Design the frame of a quick-change lathe tool holder, 1,500 a year. Dimensions are in mm from its lower front left corner: x right, y back.

The tool post is 63.5 square, centred on x = 58, with its face at y = 25.4. Its tongue needs a 60° dovetail, 9.7 deep, 25.4 to 25.65 between 1/4 in pins.

Shanks of 3/16 to 5/8 in lie along x at the front, or along y at the left, where round ones centre on x = 8. They rest at most 15 above the underside.

Set screws, 5/16-18, clamp from above at (8, 5.5), (8, 25), (8, 44.5) and (20.7, 5.5), and from below, for use turned over, at (76.55, 5.5) and (89.25, 5.5). Most are 19 long. Each pushes 12 kN; cutting adds 1,500 N downward.

A 44.45 long screw at (29.75, 19.6) or (86.25, 19.6) jacks the holder up 15. Expect coolant and chips.

Three screws at 12 kN each along the left end govern this part. One piece of 42CrMo4, milled from bar and hardened, ties the jaws to the solid metal in front of the post. Dies would not pay at 1,500 a year.

The plan is an L. Its leg is 20 mm wide, 6.25 mm clear of the post, and 50 mm long to cover the rear screw. Both slots are 17.3 mm high for 5/8 in shanks, between equal 12 mm jaws, so bits sit at one height either way up.

The end slot is 16 mm deep, just enough for a 5/8 in bar centred on x = 8, and leaves a 4 mm web. Its roots are therefore R3, and the web's corner is chamfered 1 mm. A 90° vee in the floor centres round bars; small square bits need packing over it.

The dovetail has 1.2 mm root reliefs for grinding after hardening. Each shoulder hole has 20 mm of thread and is opened to 8.5 mm below.

CAD program (CadQuery, mm):

```python
"""Body."""

import math

import cadquery as cq

LENGTH, DEPTH, HEIGHT = 95.25, 25.4, 41.3
LEG_WIDTH, LEG_LENGTH = 20, 50
CORNER_R, ROOT_R = 1.5, 0.5
EDGE, LIP_EDGE = 0.7, 0.4  # chamfers round top and underside, and along the slots
DOVE_X, DOVE_WIDTH, DOVE_MOUTH, DOVE_DEPTH, DOVE_ANGLE = 58, 42.85, 34.4, 9.7, 60
DOVE_FLOOR = DEPTH - DOVE_DEPTH
RELIEF = 1.2  # run-out for the grinding wheel at the root of each flank
JAW = 12
ROOF = HEIGHT - JAW
FRONT_SLOT, END_SLOT = 10, 16
FRONT_ROOT, END_ROOT = 1, 3  # radii; the end one is enlarged, as the leg's thin web carries three screws
WEB_EDGE, WEB_GAP = 1, 0.1  # chamfer on the web's corner, which runs out this far from each jaw
VEE_DEPTH = 2.5
VEE_LIP = 1
THREAD = 7.94
COUNTERSINK = 8.6
END_ROW, FRONT_ROW, LOWER_END, PAIR = 8, 5.5, 6, 12.7
SHOULDER_Y, SHOULDER_SPAN = 19.6, 56.5
SHOULDER_THREAD, SHOULDER_BORE, BORE_MOUTH = 20, 8.5, 9  # tapped from the top, opened out from below
CORNER, MIDDLE, REAR = [(END_ROW, y) for y in (FRONT_ROW, LEG_LENGTH / 2, LEG_LENGTH - FRONT_ROW)]
FRONT = (END_ROW + PAIR, FRONT_ROW)
UPPER_HOLES = [REAR, MIDDLE, CORNER, FRONT]
LOWER_HOLES = [(LENGTH - LOWER_END - i * PAIR, FRONT_ROW) for i in range(2)]
SHOULDER_HOLES = [(DOVE_X + side * SHOULDER_SPAN / 2, SHOULDER_Y) for side in (-1, 1)]


def slot_section(depth, root):
    """A tool slot seen from its end, with rounded roots and chamfered lips."""
    return (
        cq.Sketch()
        .polygon([(0, JAW - LIP_EDGE), (LIP_EDGE, JAW), (depth, JAW), (depth, ROOF),
                  (LIP_EDGE, ROOF), (0, ROOF + LIP_EDGE), (0, JAW - LIP_EDGE)])
        .vertices(">X")
        .fillet(root)
        .reset()
    )


inside = cq.selectors.NearestToPointSelector((LEG_WIDTH, DEPTH, HEIGHT / 2))
body = (
    cq.Workplane("XY")
    .polyline([(0, 0), (LENGTH, 0), (LENGTH, DEPTH), (LEG_WIDTH, DEPTH),
               (LEG_WIDTH, LEG_LENGTH), (0, LEG_LENGTH)])
    .close()
    .extrude(HEIGHT)
    .edges(cq.selectors.StringSyntaxSelector("|Z") - inside)
    .fillet(CORNER_R)
    .edges(inside)
    .fillet(ROOT_R)
)

dove_plane = cq.Workplane("XY", origin=(DOVE_X, DOVE_FLOOR, 0))
flank = (DOVE_WIDTH - DOVE_MOUTH) / 2 * math.tan(math.radians(DOVE_ANGLE))
dovetail = (
    dove_plane
    .polyline([(-DOVE_WIDTH / 2, 0), (DOVE_WIDTH / 2, 0), (DOVE_MOUTH / 2, flank),
               (DOVE_MOUTH / 2, DOVE_DEPTH), (-DOVE_MOUTH / 2, DOVE_DEPTH), (-DOVE_MOUTH / 2, flank)])
    .close()
    .extrude(HEIGHT)
)
body = body.cut(dovetail).faces("<Z or >Z").edges().chamfer(EDGE)
body = body.cut(dove_plane.box(DOVE_WIDTH, RELIEF, HEIGHT, centered=(True, False, False)))

body = body.cut(cq.Workplane("YZ").placeSketch(slot_section(FRONT_SLOT, FRONT_ROOT)).extrude(LENGTH))
body = body.cut(cq.Workplane("XZ").placeSketch(slot_section(END_SLOT, END_ROOT)).extrude(-LEG_LENGTH))
web_corner = (END_SLOT + WEB_EDGE / 2, FRONT_SLOT + WEB_EDGE / 2, HEIGHT / 2)
web_cutter = (
    cq.Workplane(cq.Plane(web_corner, (-1, -1, 0), (1, -1, 0)))
    .center(1.5 * END_ROOT, 0)
    .rect(3 * END_ROOT, ROOF - JAW - 2 * WEB_GAP)
    .extrude(END_ROOT, both=True)
    .edges("|(1,-1,0)")
    .fillet(END_ROOT)
)
body = body.cut(web_cutter)

vee = (
    cq.Sketch()
    .polygon([(-1.5 * VEE_DEPTH, 0), (-VEE_DEPTH, 0), (0, -VEE_DEPTH), (VEE_DEPTH, 0),
              (1.5 * VEE_DEPTH, 0), (1.5 * VEE_DEPTH, VEE_DEPTH), (-1.5 * VEE_DEPTH, VEE_DEPTH),
              (-1.5 * VEE_DEPTH, 0)])
    .vertices(cq.selectors.BoxSelector((-1.2 * VEE_DEPTH, -1, -1), (1.2 * VEE_DEPTH, 1, 1)))
    .fillet(VEE_LIP)
    .reset()
    .vertices("<Y")
    .fillet(ROOT_R)
    .reset()
)
body = body.cut(cq.Workplane("XZ", origin=(END_ROW, 0, JAW)).placeSketch(vee).extrude(-LEG_LENGTH))

top = cq.Workplane("XY", origin=(0, 0, HEIGHT))
underside = cq.Workplane(cq.Plane((0, 0, 0), (1, 0, 0), (0, 0, -1)))  # its y runs towards the front
body = (
    body.copyWorkplane(top)
    .pushPoints(UPPER_HOLES)
    .cskHole(THREAD, COUNTERSINK, 90, JAW + 1)
    .copyWorkplane(top)
    .pushPoints(SHOULDER_HOLES)
    .cskHole(THREAD, COUNTERSINK, 90, HEIGHT)
    .copyWorkplane(underside)
    .pushPoints([(x, -y) for x, y in LOWER_HOLES])
    .cskHole(THREAD, COUNTERSINK, 90, JAW + 1)
    .copyWorkplane(underside)
    .pushPoints([(x, -y) for x, y in SHOULDER_HOLES])
    .cskHole(SHOULDER_BORE, BORE_MOUTH, 90, HEIGHT - SHOULDER_THREAD)
)

result = body
```
